When a robot's forearm overruns its lowest position, its drive crank must hit a crash damper, and this part makes the contact. The crank turns about the shoulder axis on a steel tube, 203 mm outside with an 8 mm wall, whose end lies 54 mm from the arm's middle plane. The next moving plate begins at 85 mm. Contact comes when the crank points 111° up from the rear horizontal. The damper's striking face is then level, looks down, and is centred 178 mm behind the axis, 14 mm below it and 64.5 mm from the middle plane. It is 20 mm across and pushes with 34 kN while it folds by 20 mm. A roof lies 200 mm below the axis, and the part swings over it. Fifty a year.

The blow comes 178 mm out from a tube of 101.5 mm radius, so the lug needs a broad root. Cutting lug and ring from one S355 plate keeps any weld out of the bent section; the ring is welded to the tube's end.

The plate is 20 mm thick and lies 54 to 74 mm from the middle plane. Its middle is then within 0.5 mm of the damper's, so the blow hardly twists it, and 11 mm stay free to the next plate.

The striking edge is flat under the damper but for the outermost 3 mm of its face, where the tip's corner is rounded, and the tip ends at 190 mm to pass over the roof. From 28 mm at the tip the lug deepens toward the ring. Its weakest section is about 143 mm from the axis: 34 kN x 35 mm on 20 x 42 mm gives about 200 MPa, below the steel's yield.

The ring is 22 mm wide. Its open middle saves 3 kg.

CAD program (CadQuery, mm):

```python
"""Crank heel. The origin lies on the shoulder axis and x points along the crank; z = 20 is the face on the tube's end, 54 mm from the middle plane, and z = 0 the one at 74 mm."""

import math
import cadquery as cq

CRANK_RANGE = (-15.5, 110)
OVERRUN = 1  # a stop meets its link so many degrees past the controller's limit
CRANK_STOP = CRANK_RANGE[1] + OVERRUN

DAMPER = (25, 34)
LEDGE_FACES = (20, 62)
CRANK_DAMPER_R = 178
CRANK_HEEL_TIP = CRANK_DAMPER_R + 12
CRANK_TUBE = (203, 8)
HEEL_T = 20


def heel(stop, tip, knee, rise, root):
    """The lug that comes up under a damper when its link stands at the stop. Its root reaches so far above and below its face"""
    face = LEDGE_FACES[0] - DAMPER[1]
    return (
        cq.Workplane("XY")
        .polyline([(70, face + rise), (knee, face), (tip, face), (tip, face - 28), (70, face - root)])
        .close()
        .extrude(HEEL_T)
        .edges("|Z")
        .fillet(5)
        .rotate((0, 0, 0), (0, 0, 1), -stop)
    )


def in_corner(edge):
    """Whether an upright edge lies where the lug meets the disc"""
    at = edge.Center()
    return abs(math.hypot(at.x, at.y) - CRANK_TUBE[0] / 2) < 1e-3 and at.y < -1


plate = (
    cq.Workplane("XY")
    .circle(CRANK_TUBE[0] / 2)
    .extrude(HEEL_T)
    .union(heel(CRANK_STOP, CRANK_HEEL_TIP, 166, 54, 32))
)
plate = plate.edges("|Z").filter(in_corner).fillet(8)
bore = cq.Workplane("XY").circle(CRANK_TUBE[0] / 2 - 22).extrude(HEEL_T)

result = plate.cut(bore)
```
